- A robot's hand-motor leads, a braided bundle about 5.5 mm thick, cross the wrist joint in a flat coil of about 1.4 turns. This part turns with the wrist, guides the coil and anchors its inner end. The joint turns ±120°.
- Datum: the end face of the wrist's hollow journal, 40 mm outside and 28 mm inside, with M3 threads 6 mm deep on a 34 mm circle at 30° and 150°.
- Round the journal stands a fixed collar, 56 mm outside and 50 mm inside, whose top is 1.5 mm above the datum.
- The forearm's cover is at least 11 mm above the datum.
- The leads go from the coil into the journal's bore, and shouldn't bend tighter than 14 mm radius while they flex.
- Greased, closed space; 1,500 a year.

The coil needs a floor that clears the fixed collar. A foot 43 mm across drops inside the collar and lifts the flange to 2 mm, half a millimetre above the collar. The flange is 58 mm across and 1.4 mm thick there, and the coil slides on it.

A round wall, 26 mm outside, keeps the bundle's centre at 13 + 2.7 = 15.7 mm or more. The wall is open from 220° to 320°, where the leads turn into the bore. The leads bear on the wall's ends and on the floor's inner edge there, and square corners would chafe them, so both are rounded to 0.8 mm, like the wall's top. The floor reaches 1 mm further in than the wall to make room for its rounded edge, and still leaves the leads a bore of 19.6 mm. Beside that gap, at 190°, a slot through the floor and a notch in the wall's top take a cable tie. The part is 10 mm tall, at least 1 mm under the cover.

The screw heads sit in wells 6.2 mm wide on a 1.6 mm floor. Acetal slides well on greased braid, and with draft on the walls and openings the whole shape comes out of a simple injection mould.

The part in CadQuery (millimetres):

```python
"""Wrist cable drum."""

import math
import cadquery as cq

DRAFT = 1
COVER_DRAFT = 2
CLEARANCE = {3: 3.4, 4: 4.5, 5: 5.5, 6: 6.6, 8: 9}
DRUM_BORE, DRUM_OD, DRUM_WIDTH = 22, 26, 10
DRUM_FLANGE, DRUM_FOOT, DRUM_PCD, DRUM_FLOOR = (58, 3.4), (43, 2), 34, 1.6  # the hand motor's leads coil round it at the wrist joint
DRUM_GAP, DRUM_TIE_AT, DRUM_SCREWS_AT = (220, 320), 190, (30, 150)  # they come out through the gap, and are tied to the wall beside it
DRUM_SILL, DRUM_ROUND = 1, 0.8  # how far the floor reaches inside the wall; radius of the edges that the leads bear on


def polar(radius, *angles):
    return [(radius * math.cos(math.radians(a)), radius * math.sin(math.radians(a))) for a in angles]


DRUM_SCREWS = polar(DRUM_PCD / 2, *DRUM_SCREWS_AT)


def tie_window():
    """Under the drum's wall, for the cable tie."""
    outline = cq.Sketch().rect(10, 4).vertices().fillet(0.5).reset()
    return (
        cq.Workplane("XY")
        .placeSketch(outline)
        .extrude(DRUM_FLANGE[1], taper=COVER_DRAFT)
        .translate((DRUM_OD / 2 + 1, 0, 0))
        .rotate((0, 0, 0), (0, 0, 1), DRUM_TIE_AT)
    )


def drum_wells():
    return (
        cq.Workplane("XY", origin=(0, 0, DRUM_FLOOR))
        .pushPoints(DRUM_SCREWS)
        .circle(6.2 / 2)
        .extrude(DRUM_WIDTH - DRUM_FLOOR, taper=-DRAFT)
    )


(d, flange), (foot_d, foot), r, out, top = DRUM_FLANGE, DRUM_FOOT, DRUM_BORE / 2, DRUM_OD / 2, DRUM_WIDTH
lean = top * math.tan(math.radians(DRAFT))

points = [
    (r - DRUM_SILL - lean, 0),
    (foot_d / 2 - lean, 0),
    (foot_d / 2, foot),
    (d / 2, foot),
    (d / 2 - lean, flange),
    (out + lean, flange),
    (out, top),
    (r, top),
    (r - lean, flange),
    (r - DRUM_SILL, flange),
]
profile = (
    cq.Sketch()
    .polygon([*points, points[0]])
    .vertices(cq.selectors.NearestToPointSelector((d / 2 - lean, flange, 0)))
    .fillet(1)
    .reset()
    .vertices(cq.selectors.NearestToPointSelector((r - DRUM_SILL, flange, 0)))
    .fillet(DRUM_ROUND)
    .reset()
)
drum = cq.Workplane("XZ").placeSketch(profile).revolve(360, (0, 0, 0), (0, 1, 0))

gap = (
    cq.Workplane("XY", origin=(0, 0, top))
    .polyline([(0, 0), *polar(d, *DRUM_GAP)])
    .close()
    .extrude(flange - top, taper=COVER_DRAFT)
)
drum = (
    drum.cut(gap)
    .edges()
    .filter(lambda e: e.Center().z > flange + 1 and abs(e.Center().y) > 1)
    .fillet(DRUM_ROUND)  # the wall's top and ends, but no seam of its round faces
)

tie_notch = (
    cq.Workplane("XY", origin=(0, 0, top))
    .center(out, 0)
    .rect(10, 4)
    .extrude(-2, taper=COVER_DRAFT)
    .rotate((0, 0, 0), (0, 0, 1), DRUM_TIE_AT)
)
screw_holes = cq.Workplane("XY").pushPoints(DRUM_SCREWS).circle(CLEARANCE[3] / 2).extrude(DRUM_FLOOR)

result = drum.cut(tie_notch).cut(tie_window()).cut(drum_wells()).cut(screw_holes)
```
